This hollow shaft takes the drive for a robot's wrist along the forearm, at 3,000 rpm and up to 3.2 N m, while a 10 mm rod turns independently inside it. From its rear end it meets: a 6804 bearing (bore 20) at 1 to 8 mm, a belt pulley (bore 20) at 11 to 24 mm, two more 6804 bearings at 435 to 442 and 457 to 464 mm, and a mitre gear (bore 20) from 465 to 481 mm. The hubs' M4 set screws stand at 17.5 and 469 mm. The rod needs a 10 × 14 × 12 mm needle bearing at each end. On the way the shaft passes a 28 mm hole, and it must end before 485 mm. 60 are made a year.

The bearings, the rod and the hole set the section. The shaft is 22 mm outside and 13 mm inside for most of its 483 mm, which clears the 28 mm hole by 3 mm all round and the rod by 1.5 mm. Over 450 mm, 3.2 N m twists it by 3,200 × 450 / (80,000 × 20,200) = 0.0009 rad, or 0.05°.

Both ends are ground to 19.98 mm. Bearings and hubs slide on and are bonded, so nothing is pressed along a slender tube. The steps up to 22 mm, at 24 and 435 mm, locate the pulley and the nearer front bearing. A flat 1 mm deep under each set screw backs up the bond.

The ends are bored 13.98 mm for 12 mm, a press fit for the needle bearings. C45 tube is the starting stock, so only ends and journals need turning.

CAD program (CadQuery, mm):

```python
"""Drive tube: z runs along it to the front, and its rear end lies at z = 123."""

import cadquery as cq

FOREARM = 755
TIGHT = 0.02
SLIDING = 0.02  # clearance of a bearing's ring that floats or is bonded
FLAT, FLAT_LENGTH = 1, 7  # on a shaft, under a set screw
B6804 = (20, 32, 7, 23.8)
NEEDLES = (10, 14, 12)
BELT_5_AT = 134  # rear face of the pulleys
SUPPORT = (123, 132)
PULLEY_WIDTH = 13
WRIST_REAR = 175
APEX_5 = 135
MITRE_FRONT = 14
MITRE_SCREW = 28
DRIVE_TUBE = (22, 13, B6804[0])
TUBE_SEAT = B6804[0] - SLIDING
HOLDER_END = WRIST_REAR + 22 - APEX_5

outside, bore, journal = DRIVE_TUBE
apex, (_, cup, width) = FOREARM - APEX_5, NEEDLES
rear, front = SUPPORT[0], apex - MITRE_FRONT
sleeve_rear, sleeve_front = BELT_5_AT + PULLEY_WIDTH, apex - HOLDER_END

sleeve = (
    cq.Workplane("XY", origin=(0, 0, sleeve_rear))
    .circle(outside / 2)
    .extrude(sleeve_front - sleeve_rear)
    .faces("<Z or >Z")
    .edges()
    .chamfer(0.4)
)

part = (
    cq.Workplane("XY", origin=(0, 0, rear))
    .circle(TUBE_SEAT / 2)
    .extrude(front - rear)
    .union(sleeve)
    .faces("<Z")
    .workplane(origin=(0, 0, rear))
    .cboreHole(bore, cup - TIGHT, width)
    .faces(">Z")
    .workplane(origin=(0, 0, front))
    .hole(cup - TIGHT, width)
    .faces("<Z or >Z")
    .edges()
    .chamfer(0.4)
)

for z in (BELT_5_AT + PULLEY_WIDTH / 2, apex - MITRE_SCREW):
    flat = cq.Workplane("XY", origin=(journal / 2 - FLAT, 0, z)).box(
        journal, 2 * journal, FLAT_LENGTH, centered=(False, True, True)
    )
    part = part.cut(flat)

result = part
```
